This is the fixed heart of a rotor motor on a spraying drone: it holds the bearings and the stator and sits on the arm. Four a drone, 8,000 a year.

Datum: the mount's top face on the motor's axis, z up.
- Mount: M4 screws from below at x ±25, y ±32.5, reaching 7 mm in; 3 mm dowels at x 0, y ±28, 3 mm proud.
- Two 6002 bearings (15 × 32 × 9 mm), at z 10 to 19 and 34 to 43; a wave washer, 1.6 mm high, under the upper one.
- Stator: bore 72 mm, z 21 to 43, glued on; its coils reach down to z 17 and out to 106 mm.
- Turning bell: 120 mm outside, from z 20 up. It draws cooling air up through the motor.
- Three 5.5 mm leads rise about 53 mm from the axis.

Loads: 420 N upward through the shaft, whose screw pulls on the lower bearing; 21.5 N m of torque. Dust and spray.

The bearing seats and the stator's seat must run true to each other, and everything round them is ribs and openings. So it is die-cast in A380 and only the seats are turned. The four screw bosses are 8 mm, which keeps them just inside the wall under the pan and leaves about 2 mm round the M4 threads. At 9.4 mm they would stand up to 0.6 mm outside that wall, and narrow upward where the die draws downward, an undercut of about 0.16 mm.

Thrust pulls the lower bearing upward, so it is pressed in from below (seat 31.99 mm) against a shoulder at z 19. The upper seat is 32.02 mm, so that ring slides on its wave washer and heat can't load the pair.

The bearing tube and the stator's seat, 71.94 mm, are two thin rings joined by six ribs, lighter than a solid post. A pan runs out to 120 mm under the coils, with its floor at z 15 and its rim at z 18, 2 mm below the bell. Eighteen vents in it let the cooling air in and the leads up.

The four screws share 420 N of lift, 105 N each, and at 41 mm from the axis about 131 N each from the torque.

The part in build123d (millimetres):

```python
"""Motor base."""

import math
from typing import NamedTuple
from build123d import *

MOTOR_DOWELS = [(0, -28), (0, 28)]
MOTOR_SCREWS = [(x, y) for x in (-25, 25) for y in (-32.5, 32.5)]
MOTOR_D = 120
STATOR_BORE = 72
STATOR_Z = 21
BEARING_D = 32
BEARING_W = 9
BEARING_ZS = (10, 34)
BEARING_SEAT, FLOATING_SEAT, WAVE_H, VENTS = BEARING_D - 0.01, BEARING_D + 0.02, 1.6, 18
PITCH = {3: 0.5, 4: 0.7, 5: 0.8, 6: 1, 8: 1.25, 10: 1.5, 24: 2}
X, Y, Z = Vector(1, 0, 0), Vector(0, 1, 0), Vector(0, 0, 1)
ACROSS = Plane((0, 0, 0), x_dir=X, z_dir=-Y)  # sketch (x, z), heights toward -y
CUT = Mode.SUBTRACT


def turned(x, y, angle):
    c, s = math.cos(math.radians(angle)), math.sin(math.radians(angle))
    return x * c - y * s, x * s + y * c


def outline(*corners):
    """A sketch through (x, y) corners; a third number rounds that corner."""
    face = Face(Wire.make_polygon([c[:2] for c in corners]))
    if face.normal_at().Z < 0:
        face = Face(Wire.make_polygon([c[:2] for c in corners[::-1]]))
    for corner in corners:
        if corner[2:] and corner[2]:
            face = face.fillet_2d(corner[2], [face.vertices().sort_by_distance(corner[:2])[0]])
    return face


def span(x0, x1, y0, y1, r=0):
    return outline((x0, y0, r), (x1, y0, r), (x1, y1, r), (x0, y1, r))


def disc(d, x=0, y=0):
    return Face(Wire.make_circle(d / 2, Plane((x, y, 0))))


def around(face, count, start=0):
    return [face.rotate(Axis.Z, start + 360 * k / count) for k in range(count)]


def pad(sketch, z0, z1, draft=0, on=Plane.XY, mode=Mode.ADD):
    """Extrudes from z0 to z1, narrowing by the draft as it leaves z0."""
    way = on.z_dir * math.copysign(1, z1 - z0)
    faces = [on.offset(z0) * f.face() for f in (sketch if isinstance(sketch, list) else [sketch])]
    return extrude([-f if draft and f.normal_at().dot(way) > 0 else f for f in faces], amount=abs(z1 - z0), dir=way, taper=draft, mode=mode)


def spin(*profile, at=(0, 0, 0), mode=Mode.ADD):
    """Revolves an (r, z) profile about an upright axis."""
    return revolve(Pos(at) * (ACROSS * outline(*profile)), Axis(at, Z), mode=mode)


def gate_flat(x):
    # a flat on a round rim, where the gate is cut off
    pad(span(x, x + 5, -20, 20), -300, 300, mode=CUT)


class Bore(NamedTuple):
    at: tuple
    along: Vector
    d: float
    depth: float
    thread: float = 0  # tapped so deep; equal to the depth where it goes through
    sink: float = 0
    ream: bool = False
    blind: bool = False


def drill(bores):
    tools = []
    for b in bores:
        core = b.d - PITCH[b.d] if b.thread else b.d
        rim = [(b.sink / 2, 0), (b.d / 2, (b.sink - b.d) / 2)] if b.sink else [(b.d / 2, 0)]
        step = [(b.d / 2, b.thread), (core / 2, b.thread)] if 0 < b.thread < b.depth else []
        foot = [(core / 2, b.depth), (0, b.depth + 0.3 * core)] if step or b.blind else [(b.d / 2, b.depth), (0, b.depth)]
        tools.append(Plane(Vector(b.at), z_dir=b.along) * Solid.revolve(ACROSS * outline((0, 0), *rim, *step, *foot), 360, Axis.Z))
    add(tools, mode=CUT)


BASE_BORES = [*(Bore((x, y, 0), Z, 4, 15.5, 15.5) for x, y in MOTOR_SCREWS), *(Bore((x, y, 0), Z, 3.02, 3.5, sink=3.8, ream=True) for x, y in MOTOR_DOWELS)]
BASE_GUARD, POST_TOP, WAVE_Z = 12, BEARING_ZS[1] + BEARING_W, BEARING_ZS[1] - WAVE_H


def sector(r0, r1, angle):
    return outline((*turned(r0, 0, -angle / 2), 1.5), (*turned(r1, 0, -angle / 2), 1.5), (*turned(r1, 0, angle / 2), 1.5),
                   (*turned(r0, 0, angle / 2), 1.5))


cast = False

b, seat, low = BEARING_SEAT / 2, STATOR_BORE / 2, BEARING_ZS[0] + BEARING_W
with BuildPart() as base:
    spin((b - 0.25, 0), (45, 0, 1), (45.4, BASE_GUARD), (60, BASE_GUARD), (59.8, 18), (57.3, 18), (57.1, 15), (42.6, 15), (42.2, 3.5),
         (seat + 2, 3.5), (seat + 1.6, STATOR_Z),
         (seat + 0.65, STATOR_Z), (seat + 0.3, POST_TOP), (seat - 2.6, POST_TOP), (seat - 3.3, 3.5), (b + 4.6, 3.5), (b + 3.9, POST_TOP),
         (b - 0.3, POST_TOP),
         (b - 0.5, WAVE_Z), (b - 2.7, WAVE_Z), (b - 3, low), (b - 0.55, low))
    pad(around(span(b + 3, seat - 2, -1.6, 1.6), 6), 3, 30, 1)
    pad([disc(8, x, y) for x, y in MOTOR_SCREWS], 3, BASE_GUARD, 1)  # inside the wall under the pan, or they would be undercut
    pad(around(sector(47.5, 56.5, 15), VENTS), BASE_GUARD, 16, -2, mode=CUT)
    gate_flat(MOTOR_D / 2 - 0.4)
    if not cast:
        spin((0, 0), (b + 0.5, 0), (b, 0.5), (b, low), (0, low), mode=CUT)
        spin((0, WAVE_Z), (FLOATING_SEAT / 2, WAVE_Z), (FLOATING_SEAT / 2, POST_TOP - 0.5), (b + 0.5, POST_TOP), (0, POST_TOP), mode=CUT)
        spin((seat - 0.03, STATOR_Z), (seat + 1, STATOR_Z), (seat + 1, POST_TOP), (seat - 0.53, POST_TOP),
             (seat - 0.03, POST_TOP - 0.5), mode=CUT)
        drill(BASE_BORES)

result = base.part
```
